Background: a lift carries a heavy flange on a cantilevered carriage. This upright plate joins the carriage to its guides.

Positions are sideways from the middle, and in height above the floor.
- Guide side: four guide blocks at ±260 mm, at heights of 500 and 730 mm. Each is 60 mm wide and 96 mm long, with four M8 threads on a 40 mm square. Their seats must lie in one plane.
- Also on the guide side: a bracket for the lift nut, 90 mm wide, welded on the middle at 600 mm.
- Load side: 60 mm square arms at ±340 mm, height 540 mm, and 40 mm square ties above them at 740 mm, all welded.
- Load: 2.6 kN, 478 mm out from the rails, plus a moment of 1.5 kN m in the plate's own plane.
- 12 a year.

The arms' outer edges lie at ±370 mm and the blocks span heights of 452 to 778 mm, so the plate is 760 mm wide and runs from 450 to 790 mm. The overhung load puts 2.6 × 478 / 230 / 2 = 2.7 kN on each block, square to the plate. I use 15 mm S235, laser-cut.

Welding arms on one side pulls a plate out of flat. So the block seats are left until the carriage is welded, then milled as two tracks, 64 mm wide and 1 mm deep, over the full height. That gives the 60 mm blocks 2 mm of room each side, and one plane. The sixteen 9 mm holes for the blocks are drilled then too.

Four more 9 mm holes, at ±130 mm, hold the welded carriage on the mill. Its arms reach 771 mm out from the load side, so it is screwed to an angle plate that stands between them, with shims where the plate has bowed, so that the screws don't pull it flat. Two windows of 130 × 200 mm take out 6 kg where neither blocks, arms nor nut bracket need metal.

The part in build123d (millimetres):

```python
"""Carriage plate, drawn lying on its load side: x runs sideways from the middle, y is the height above the floor."""

from build123d import *

CLEARANCE = {3: 3.4, 4: 4.5, 5: 5.5, 6: 6.6, 8: 9, 10: 11}
GUIDE_Y = 260
BLOCK_Z = (500, 730)
BLOCK_SCREWS = 40
CARRIAGE_T = 15
CARRIAGE_Z = (450, 790)
CARRIAGE_W = 760
TRACK = (64, 1)
Z = Vector(0, 0, 1)
SINKING = (Align.CENTER, Align.CENTER, Align.MAX)


def at(x=0, y=0, z=0, way=Z):
    """A place whose own z points along way: out of the metal, for a hole."""
    return Plane((x, y, z), z_dir=way).location


def corners(w, h, z=0, way=Z):
    return [at(i * w / 2, j * h / 2, z, way) for i in (-1, 1) for j in (-1, 1)]


def block(x0, x1, y0, y1, z0, z1, mode=Mode.ADD):
    with Locations(((x0 + x1) / 2, (y0 + y1) / 2, (z0 + z1) / 2)):
        Box(abs(x1 - x0), abs(y1 - y0), abs(z1 - z0), mode=mode)


def drill(places, d, depth):
    with Locations(*places):
        Cylinder(d / 2, depth, align=SINKING, mode=Mode.SUBTRACT)


def prism(points, thickness, plane=Plane.XY, radius=0, mode=Mode.ADD):
    with BuildSketch(plane) as section:
        Polygon(*points, align=None)
        if radius:
            fillet(section.vertices(), radius)
    extrude(section.sketch, thickness, dir=plane.z_dir, mode=mode)


def slab(x0, x1, y0, y1, thickness, radius, plane=Plane.XY, mode=Mode.ADD):
    prism(((x0, y0), (x1, y0), (x1, y1), (x0, y1)), thickness, plane, radius, mode)


TABLE_HOLES = [(k * GUIDE_Y / 2, z) for k in (1, -1) for z in (CARRIAGE_Z[0] + 35, CARRIAGE_Z[1] - 35)]  # they hold the carriage on the mill

with BuildPart() as piece:
    slab(-CARRIAGE_W / 2, CARRIAGE_W / 2, *CARRIAGE_Z, CARRIAGE_T, 10)
    for k in (1, -1):
        slab(k * 70, k * (GUIDE_Y - 60), CARRIAGE_Z[0] + 70, CARRIAGE_Z[1] - 70, CARRIAGE_T, 25, mode=Mode.SUBTRACT)
        block(k * GUIDE_Y - TRACK[0] / 2, k * GUIDE_Y + TRACK[0] / 2, *CARRIAGE_Z, CARRIAGE_T - TRACK[1], CARRIAGE_T, Mode.SUBTRACT)
    drill([Pos(k * GUIDE_Y, z) * p for k in (1, -1) for z in BLOCK_Z for p in corners(BLOCK_SCREWS, BLOCK_SCREWS, CARRIAGE_T)], CLEARANCE[8], CARRIAGE_T)
    drill([at(*p, CARRIAGE_T) for p in TABLE_HOLES], CLEARANCE[8], CARRIAGE_T)

result = piece.part
```
